This housing joins motor, sensor and gears in a servo: 30,000 a year, up to 50 °C. From the centre of its 40.7×20 mm top joint, z up: lower cover at z −23, with tabs 0.7 mm up inside the walls; upper cover at z 0, with a 38.8×18.3 mm opening and screw posts from z 0.9; 2 mm case screws at x ±17.9, y ±7.6; 16×20 mm motor at x 10.75, face z −2, pilot 6×1, M1.6 threads at y ±5.5, a 1.7 mm hole 1.5 mm deep at x 16.25 to key its polarity, 3.54 mm pinion up to z 1.8; potentiometer at x −9.7, face z −7, pilot 5×3, 3 mm shaft up to z 6.5, screw at x −2.1; above it a 6 mm bearing bore, z 1.8 to 4.3, and round it the output gear, its 12.8 mm hub down to z 1.8 and its teeth to z 2.55; 1.588 mm pins at x 1.9, in a 5.5×1.7 bush topped at z 0.4, and at x 11.25, held up to z 5 inside a gear's 8 mm recess; board at z −22.5. A 15.33 mm gear drops over the first pin to z 0.5; a 2 mm stop pin, 6.45 mm from x −9.7 and down to z 0.4, halts 100° either side of −x with 190 N.

Nearly everything hangs on one plane, so I make a 2 mm deck with walls below it, 0.95 mm thick at the foot. Glass-filled nylon, injection moulded, gives all seats in one shot at this volume.

The pin at x 11.25 stands almost over the motor shaft. A tower therefore rises over the motor pinion, with a 4.2 mm chamber below and the pin's seat above. It starts 7.2 mm across and tapers, to stay inside the 8 mm recess. Its flat at x 9.7 leaves 0.13 mm beside the 15.33 mm gear as that drops into mesh, and the chamber opens through it. A core reaches the chamber through the motor's pilot hole, so no slide is needed.

The bearing boss is 6.02 mm across for a light press. Two stop blocks with round cradles spread the pin's load. The motor screws' heads sink 1 mm into the deck. A partition and two ribs end at z −22.5 as ledges for the board.

The model, in FreeCAD:

```python
"""Middle case."""

import FreeCAD as App
import Part
from FreeCAD import Vector
from math import radians, tan

LENGTH, WIDTH = 40.7, 20
CASE_H = 23
DRAFT, SHUT_DRAFT = 0.5, 3
SLOPE, SHUT_SLOPE = tan(radians(DRAFT)), tan(radians(SHUT_DRAFT))
CORNER_R, EDGE_R, FINE_EDGE, LEAD_IN = 0.4, 0.2, 0.1, 0.3
ROOM_R, FLOOR_R = 1, 0.3  # inside corners
SCREW_X, SCREW_Y = 17.9, 7.6
SCREW_D, SCREW_HOLE, SCREW_PILOT = 2, 2.15, 1.7
POST_R, TUBE_R = 1.9, 2.08  # round the screws, in the covers and in the middle case
OUTPUT_X = -9.7
CENTRE_X = OUTPUT_X + 11.6
FAR_X = CENTRE_X + 9.35
MOTOR_X = CENTRE_X + 8.85
PIN_D, CENTRE_PIN_TOP = 1.588, 10.7  # needle rollers of 1/16 inch
CENTRE_PIN_L, FAR_PIN_L, FAR_PIN_TOP = 11.9, 7.9, 11.1
WHEEL_1_MODULE, WHEEL_1_COUNT, WHEEL_1_SHIFT = 0.3, 50, -0.45
THRUST_GAP = 0.05  # the gears on each pin have four times this as end play
GEAR_GAP = 0.45  # between the faces of gears that pass over each other; end play and tilt take 0.3 of it at most
WHEEL_1_Z = 0.55
WHEEL_1_H = 0.8
WHEEL_3_Z = 7
WHEEL_2_Z = WHEEL_1_Z + WHEEL_1_H + GEAR_GAP
PINION_1_Z = 0.45
PINION_2_Z = 5.1
OUTPUT_Z = WHEEL_2_Z
HUB_D = 12.8
HUB_H = 0.75
OUTPUT_H = WHEEL_3_Z - GEAR_GAP - OUTPUT_Z
STOP_PIN_D = 2
STOP_PIN_R = 6.45
STOP_ANGLE = 100
BEARING_BORE = 6
BEARING_H = 2.5
END_PLAY, BEARING_PRESS = 0.15, 0.02
WALL, DECK, PILOT_PLAY, MOTOR_PLAY = 0.95, 2, 0.04, 0.2
LIP_L, LIP_W, LIP_H, LIP_T, LIP_PLAY = 38.7, 18.2, 0.8, 0.8, 0.05
DECK_BOSS_BORE, DECK_SHOULDER_D, THRUST_PAD_D, PIN_REST_D = 3.4, 6.7, 3.4, 1.2
DECK_FOOT_D, DECK_FOOT_H, RUNNING_GAP = 8.5, 1.5, 0.3
STOP_T, STOP_START, STOP_REACH, STOP_RIB_T, CRADLE = 3, 5.3, 8.6, 2, 0.4
TOWER_D, TOWER_H, TOWER_FLAT_X = 7.2, 4.7, 9.7  # gear 1 goes straight down past the flat
CHAMBER_D, CHAMBER_H, SHUT_H = 4.2, 2.05, 2.3
PARTITION_X, RIB_T, LEDGE_Y, LEDGE_X = 1.8, 0.9, 4.4, -16.3
SENSOR_BOSS_D, SCREW_BOSS_D, SENSOR_PILOT_TOP = 7.4, 4.2, -0.9
BUSH_BOSS_D = 7.6
BUSH_D, BUSH_H, BUSH_PRESS, BUSH_PROUD = 5.5, 1.7, 0.06, 0.1
BUSH_SEAT_D = BUSH_D - BUSH_PRESS
DECK_BUSH_TOP = PINION_1_Z - THRUST_GAP
TAB_L = 3
TAB_T = 0.8
TAB_H = 0.7
TAB_GAP = 0.3  # over the lower cover's tabs at the -x end, so that the case shuts on its rim
MOTOR_D = 16
MOTOR_PILOT_D = 6
MOTOR_PILOT_H = 1
MOTOR_SCREW_Y = 5.5
MOTOR_SCREW_HOLE = 1.8
MOTOR_SCREW_SINK_D = 3.4
MOTOR_SCREW_SINK = 1
MOTOR_KEY_X = 5.5
MOTOR_KEY_D = 1.4
MOTOR_KEY_H = 1.2
POT_Z = -7
POT_BUSH_D = 5
POT_BUSH_H = 3
POT_EAR_X = 7.6
BOARD_Z = -22.5
SIDES = (-1, 1)
MOTOR_SCREWS = [(MOTOR_X, side * MOTOR_SCREW_Y) for side in SIDES]
CORNERS = [(i * SCREW_X, j * SCREW_Y) for i in SIDES for j in SIDES]
UP, DOWN = Vector(0, 0, 1), Vector(0, 0, -1)


def outline(points, y=0):
    """A closed polygon of (x, z) points, as a face."""
    corners = [Vector(x, y, z) for x, z in points]
    return Part.Face(Part.makePolygon(corners + corners[:1]))


def round_body(*points, x=0):
    """A round body from (radius, height) points, whose axis stands at x."""
    return outline([(x + r, z) for r, z in points]).revolve(Vector(x, 0, 0), UP, 360)


def disc(z, d, x, height, y=0):
    return Part.makeCylinder(d / 2, height, Vector(x, y, z))


def rectangle(z, length, width, r, place):
    """The wire of a rectangle about that place, with rounded corners if r is not 0."""
    cx, cy = place
    x0, x1 = cx - length / 2, cx + length / 2
    y0, y1 = cy - width / 2, cy + width / 2
    if not r:
        return Part.makePolygon([Vector(x, y, z) for x, y in ((x0, y0), (x1, y0), (x1, y1), (x0, y1), (x0, y0))])
    return Part.Wire([
        Part.makeLine(Vector(x0 + r, y0, z), Vector(x1 - r, y0, z)),
        Part.makeCircle(r, Vector(x1 - r, y0 + r, z), UP, 270, 360),
        Part.makeLine(Vector(x1, y0 + r, z), Vector(x1, y1 - r, z)),
        Part.makeCircle(r, Vector(x1 - r, y1 - r, z), UP, 0, 90),
        Part.makeLine(Vector(x1 - r, y1, z), Vector(x0 + r, y1, z)),
        Part.makeCircle(r, Vector(x0 + r, y1 - r, z), UP, 90, 180),
        Part.makeLine(Vector(x0, y1 - r, z), Vector(x0, y0 + r, z)),
        Part.makeCircle(r, Vector(x0 + r, y0 + r, z), UP, 180, 270),
    ])


def panel(z, length, width, r, height, slope=0, place=(0, 0)):
    """A block from z to z + height, whose walls lean inward by that slope."""
    foot = rectangle(z, length, width, r, place)
    if not slope:
        return Part.Face(foot).extrude(Vector(0, 0, height))
    inset = abs(height) * slope
    end = rectangle(z + height, length - 2 * inset, width - 2 * inset, r - inset if r else 0, place)
    return Part.makeLoft([foot, end], True, True)


def corner_blocks(z, x, y, r, height, slope=0, size=8):
    """Four blocks that fill the corners beyond x and y."""
    places = [(i * (x + size / 2), j * (y + size / 2)) for i in SIDES for j in SIDES]
    return [panel(z, size, size, r, height, slope, place) for place in places]


def stop_faces(start, reach, thickness, height):
    """Two blocks about the output shaft, each with a cradle that the stop pin meets at the end of its way."""
    blocks = []
    for side in SIDES:
        width = thickness + CRADLE
        y = -side * (STOP_PIN_D + thickness - CRADLE) / 2
        block = Part.makeBox(reach - start, width, height, Vector(start, y - width / 2, 0))
        block = block.cut(disc(0, STOP_PIN_D + 2 * FINE_EDGE, STOP_PIN_R, height, side * FINE_EDGE))
        block.rotate(Vector(0, 0, 0), UP, 180 - side * STOP_ANGLE)
        block.translate(Vector(OUTPUT_X, 0, 0))
        blocks.append(block)
    return blocks


def bush_seat(x, face, way):
    """The seat of a bush whose thrust face lies at that height; way is 1 upward and -1 downward."""
    r, mouth, floor = BUSH_SEAT_D / 2, face + way * BUSH_PROUD, face + way * BUSH_H
    # The bush stands proud of its boss
    mouth = face + way * BUSH_PROUD
    return round_body((0, mouth), (r + FINE_EDGE, mouth), (r, mouth + way * FINE_EDGE), (r, floor), (0, floor), x=x)


def countersunk_hole(place, direction, r, sink_r, depth, angle=60):
    sink = Part.makeCone(sink_r, r, (sink_r - r) / tan(radians(angle / 2)), place, direction)
    return Part.makeCylinder(r, depth, place, direction).fuse(sink)


def sensor_ear(z, r):
    """From the middle of the potentiometer to round its screw."""
    x = OUTPUT_X + POT_EAR_X
    return Part.Wire([
        Part.makeLine(Vector(OUTPUT_X, -r, z), Vector(x, -r, z)),
        Part.makeCircle(r, Vector(x, 0, z), UP, -90, 90),
        Part.makeLine(Vector(x, r, z), Vector(OUTPUT_X, r, z)),
        Part.makeLine(Vector(OUTPUT_X, r, z), Vector(OUTPUT_X, -r, z)),
    ])


CASE_FOOT_L, CASE_FOOT_W = LENGTH - 2 * CASE_H * SLOPE, WIDTH - 2 * CASE_H * SLOPE
BAY_L, BAY_W = CASE_FOOT_L - 2 * WALL, CASE_FOOT_W - 2 * WALL


def make_tower():
    """Stands over the motor pinion and holds the far pin"""
    tower = Part.makeCone(TOWER_D / 2, TOWER_D / 2 - TOWER_H * SHUT_SLOPE, TOWER_H, Vector(FAR_X, 0, 0))
    top, knee = PINION_2_Z - 2 * THRUST_GAP, TOWER_FLAT_X + SHUT_H * SHUT_SLOPE
    tower = tower.fuse(disc(TOWER_H, THRUST_PAD_D, FAR_X, top - TOWER_H))
    flat = [(0, 0), (TOWER_FLAT_X, 0), (knee, SHUT_H), (knee + (top - SHUT_H) * SLOPE, top), (0, top)]
    return tower.cut(outline(flat, -TOWER_D).extrude(Vector(0, 2 * TOWER_D, 0)))


def make_bay():
    bay = panel(-CASE_H, BAY_L, BAY_W, ROOM_R, CASE_H - DECK, SLOPE)
    bay = bay.makeFillet(FLOOR_R, [e for e in bay.Edges if e.CenterOfMass.z > -DECK - 0.001])
    bay = bay.cut(corner_blocks(-CASE_H, SCREW_X - TUBE_R, SCREW_Y - TUBE_R, TUBE_R, CASE_H, -SLOPE))
    # The screw tubes and the fillet under the deck are eased round the motor
    r, depth = MOTOR_D / 2 + MOTOR_PLAY, CASE_H - DECK
    bay = bay.fuse(Part.makeCone(r, r + depth * SLOPE, depth, Vector(MOTOR_X, 0, -DECK), DOWN)).removeSplitter()
    # The partition and two ribs end as ledges for the board
    bay = bay.cut(panel(BOARD_Z, RIB_T, WIDTH, 0, -BOARD_Z, -SLOPE, (PARTITION_X, 0)))
    bay = bay.cut([panel(BOARD_Z, 4, RIB_T, 0, -BOARD_Z, -SLOPE, (LEDGE_X - 2, side * LEDGE_Y)) for side in SIDES])
    # At the end wall the ribs step back for the bottom cover's tabs
    step = LIP_PLAY + TAB_T + TAB_GAP
    bay = bay.fuse([
        panel(-CASE_H, step, TAB_L / 2, 0, TAB_H + TAB_GAP, SLOPE, ((step - BAY_L) / 2, side * LEDGE_Y))
        for side in SIDES
    ]).removeSplitter()
    # Potentiometer seat and its screw boss
    r, growth = SENSOR_BOSS_D / 2, -POT_Z * SLOPE
    seat = Part.makeCone(r, r + growth, -POT_Z, Vector(OUTPUT_X, 0, POT_Z))
    ear = Part.makeLoft([sensor_ear(POT_Z, SCREW_BOSS_D / 2), sensor_ear(0, SCREW_BOSS_D / 2 + growth)], True, True)
    return bay.cut(seat.fuse(ear))


def make_stops():
    """The foot of the bearing's boss, and the stop blocks; they step down under the output gear's hub"""
    blocks = stop_faces(STOP_START, STOP_REACH, STOP_T, OUTPUT_Z + HUB_H - RUNNING_GAP)
    hub = disc(DECK_FOOT_H, HUB_D + RUNNING_GAP, OUTPUT_X, OUTPUT_H)
    blocks = [block.cut(hub) for block in blocks]
    ribs = stop_faces(DECK_BOSS_BORE / 2, STOP_START, STOP_RIB_T, DECK_FOOT_H)
    stops = disc(0, DECK_FOOT_D, OUTPUT_X, DECK_FOOT_H).fuse(ribs + blocks).removeSplitter()
    tip_d = WHEEL_1_MODULE * (WHEEL_1_COUNT + 2 + 2 * WHEEL_1_SHIFT)
    return stops.cut(disc(0, tip_d + 2 * RUNNING_GAP, CENTRE_X, OUTPUT_H))


def make_middle_case():
    case = panel(0, LENGTH, WIDTH, CORNER_R, -CASE_H, SLOPE).cut(make_bay())
    # Lip with corner bosses
    lip = panel(0, LIP_L, LIP_W, CORNER_R + EDGE_R, LIP_H)
    lip = lip.makeChamfer(EDGE_R, [e for e in lip.Edges if e.CenterOfMass.z > LIP_H - 0.001])
    opening = panel(0, LIP_L - 2 * LIP_T, LIP_W - 2 * LIP_T, CORNER_R, LIP_H)
    opening = opening.cut(corner_blocks(0, SCREW_X - POST_R, SCREW_Y - POST_R, POST_R, LIP_H))
    case = case.fuse(lip.cut(opening)).removeSplitter()
    r, depth = SCREW_HOLE / 2, CASE_H - DECK
    case = case.cut([disc(-DECK, SCREW_HOLE, x, LIP_H + DECK, y) for x, y in CORNERS])
    case = case.cut([Part.makeCone(r, r + depth * SLOPE, depth, Vector(x, y, -DECK), DOWN) for x, y in CORNERS])
    # Boss for the lower bearing, stop blocks and tower
    r, top = (BEARING_BORE + BEARING_PRESS) / 2, OUTPUT_Z + BEARING_H
    boss = [(0, 0), (DECK_SHOULDER_D / 2, 0), (DECK_SHOULDER_D / 2, OUTPUT_Z), (r, OUTPUT_Z), (r, top - LEAD_IN), (r - LEAD_IN, top), (0, top)]
    case = case.fuse(round_body(*boss, x=OUTPUT_X))
    case = case.fuse(make_stops())
    case = case.fuse(make_tower()).removeSplitter()
    # Seat of the far pin; seat of the centre pin's bush, with a rest for the pin
    top = PINION_2_Z - 2 * THRUST_GAP
    case = case.cut(countersunk_hole(Vector(FAR_X, 0, top), DOWN, PIN_D / 2, PIN_D / 2 + EDGE_R, top - FAR_PIN_TOP + FAR_PIN_L))
    case = case.fuse(disc(0, BUSH_BOSS_D, CENTRE_X, DECK_BUSH_TOP - BUSH_PROUD)).removeSplitter()
    case = case.cut(bush_seat(CENTRE_X, DECK_BUSH_TOP, -1))
    case = case.fuse(disc(-DECK, PIN_REST_D, CENTRE_X, DECK + CENTRE_PIN_TOP - CENTRE_PIN_L)).removeSplitter()
    # Motor peg and pilot, pinion chamber and screw holes
    x, r, tip = MOTOR_X + MOTOR_KEY_X, MOTOR_KEY_D / 2, -DECK - MOTOR_KEY_H
    case = case.fuse(round_body((0, -DECK), (r, -DECK), (r, tip + LEAD_IN), (r - LEAD_IN, tip), (0, tip), x=x)).removeSplitter()
    r, top = (MOTOR_PILOT_D + PILOT_PLAY) / 2, MOTOR_PILOT_H + END_PLAY - DECK
    chamber = [(0, -DECK), (r + LEAD_IN, -DECK), (r, LEAD_IN - DECK), (r, top), (CHAMBER_D / 2, top), (CHAMBER_D / 2, CHAMBER_H), (0, CHAMBER_H)]
    case = case.cut(round_body(*chamber, x=MOTOR_X))
    for x, y in MOTOR_SCREWS:
        case = case.cut(disc(-DECK, MOTOR_SCREW_HOLE, x, DECK, y))
        case = case.cut(disc(-MOTOR_SCREW_SINK, MOTOR_SCREW_SINK_D, x, MOTOR_SCREW_SINK, y))
    # Potentiometer pilot, shaft hole and screw pilot
    r, top = (POT_BUSH_D + PILOT_PLAY) / 2, POT_Z + POT_BUSH_H + END_PLAY
    bore = [(0, POT_Z), (r + LEAD_IN, POT_Z), (r, POT_Z + LEAD_IN), (r, top), (DECK_BOSS_BORE / 2 + FINE_EDGE, top), (DECK_BOSS_BORE / 2, OUTPUT_Z + BEARING_H), (0, OUTPUT_Z + BEARING_H)]
    case = case.cut(round_body(*bore, x=OUTPUT_X))
    case = case.cut(countersunk_hole(Vector(OUTPUT_X + POT_EAR_X, 0, POT_Z), UP, SCREW_PILOT / 2, SCREW_D / 2, SENSOR_PILOT_TOP - POT_Z))
    return case.removeSplitter()


result = make_middle_case()
Part.show(result)
```
